One of two supports under a glass table top.

- Datum: centre of the front foot, y to the rear, z up. It stands on a steel plate that reaches from y = −15 to 300 mm.
- The glass's underside is at z = 371. It rests on two pads at y = 65 and 220, each with a head of 30, 2.5 thick, and a stem of 12, 18.5 long, with an M6 thread in its end.
- A cross rail lies behind the front leg, its face at y = 10, held by M6 screws from the front at z = 206 and 252. Spacer sleeves of 12 are available.
- With 300 N on the glass's front corner: 720 N down on the front pad, 380 N up on the rear one.
- Water may drip on it. Production is 200 a year.

Two legs and a top can be one bent tube, with no mitres to weld and grind. I use 40 × 20 × 2 steel tube, bent the easy way at a centreline radius of 50. The legs stand 285 apart, inside the plate, and the top lies at z = 368. It is welded to the plate and then coated.

Taken as a beam on its two legs, the top sees 469 N × 65 mm = 30 N m at the front pad. With the pad's holes taken off, that is about 30 MPa.

Screws would crush a thin tube. So the wall next to each pad or rail has a hole of 12.3, and the far wall only 6.6. A stem or sleeve passes through the first and stands on the second, which takes the clamping force directly.

The pads' holes open upward, and their heads stand 0.5 clear of the tube, so water can creep in. Without a drain it would stand in the legs, which the plate closes and the coating doesn't reach inside. So each leg has a notch 6 wide and 6 high in its lower end, in the wall that faces the other leg, which the weld leaves open.

The model, in build123d:

```python
"""Hoop. Its front leg stands on the origin."""

from build123d import *

CUT = Mode.SUBTRACT
CLEAR = {2: 2.4, 2.5: 2.9, 3: 3.4, 4: 4.5, 5: 5.5, 6: 6.6, 8: 9, 10: 11, 12: 13}  # ISO 273
DECK_Z = 125
GLASS = (770, 420, 10)
GLASS_Z = 510
GLASS_PAD_T = 3
GLASS_PAD_D = 30
STEM_D = 12
HOOP_SPAN = 285
HOOP_TUBE = (40, 20, 2)
HOOP_R = 50
HOOP_DRAIN = 6  # width and height of the notch in each leg's foot
HOOP_PLATE = (120, 315, 4)
HOOP_H = GLASS_Z - GLASS[2] - GLASS_PAD_T - DECK_Z - HOOP_PLATE[2]
FRONT_RAIL_Z = 358
FRONT_RAIL_BOLTS = 46


def level(z):
    return Plane.XY.offset(z)


def discs(d, spots=((0, 0),), plane=Plane.XY):
    with BuildSketch(plane) as sketch:
        with Locations(*spots):
            Circle(d / 2)
    return sketch.sketch


def box_tube(w, h, wall, plane=Plane.XY):
    with BuildSketch(plane) as sketch:
        RectangleRounded(w, h, 2 * wall)
        RectangleRounded(w - 2 * wall, h - 2 * wall, wall, mode=CUT)
    return sketch.sketch


def holes(d, depth, spots=((0, 0),), plane=Plane.XY):
    """Holes into the face that the plane lies on."""
    extrude(discs(d, spots, plane), -depth, dir=plane.z_dir, mode=CUT)


HOOP_HOLES = [FRONT_RAIL_Z - DECK_Z - HOOP_PLATE[2] + k * FRONT_RAIL_BOLTS / 2 for k in (-1, 1)]
HOOP_PADS = [(0, HOOP_R + GLASS_PAD_D / 2), (0, HOOP_SPAN - HOOP_R - GLASS_PAD_D / 2)]
LEG_BACK = Plane((0, HOOP_TUBE[1] / 2, 0), x_dir=(-1, 0, 0), z_dir=(0, 1, 0))
STEM_HOLE = STEM_D + 0.3

with BuildPart() as part:
    with BuildLine(Plane.YZ) as path:
        FilletPolyline((0, 0), (0, HOOP_H - HOOP_TUBE[1] / 2), (HOOP_SPAN, HOOP_H - HOOP_TUBE[1] / 2), (HOOP_SPAN, 0), radius=HOOP_R)
    sweep(box_tube(*HOOP_TUBE), path.line)
    holes(CLEAR[6], HOOP_TUBE[1], [(0, z) for z in HOOP_HOLES], Plane.XZ.offset(HOOP_TUBE[1] / 2))
    holes(STEM_HOLE, HOOP_TUBE[2], [(0, z) for z in HOOP_HOLES], LEG_BACK)
    holes(CLEAR[6], HOOP_TUBE[1], HOOP_PADS, level(HOOP_H))
    holes(STEM_HOLE, HOOP_TUBE[2], HOOP_PADS, level(HOOP_H))
    with Locations((0, HOOP_TUBE[1] / 2, 0), (0, HOOP_SPAN - HOOP_TUBE[1] / 2, 0)):  # drains, which the weld leaves open
        Box(HOOP_DRAIN, 3 * HOOP_TUBE[2], 2 * HOOP_DRAIN, mode=CUT)

result = part.part
```
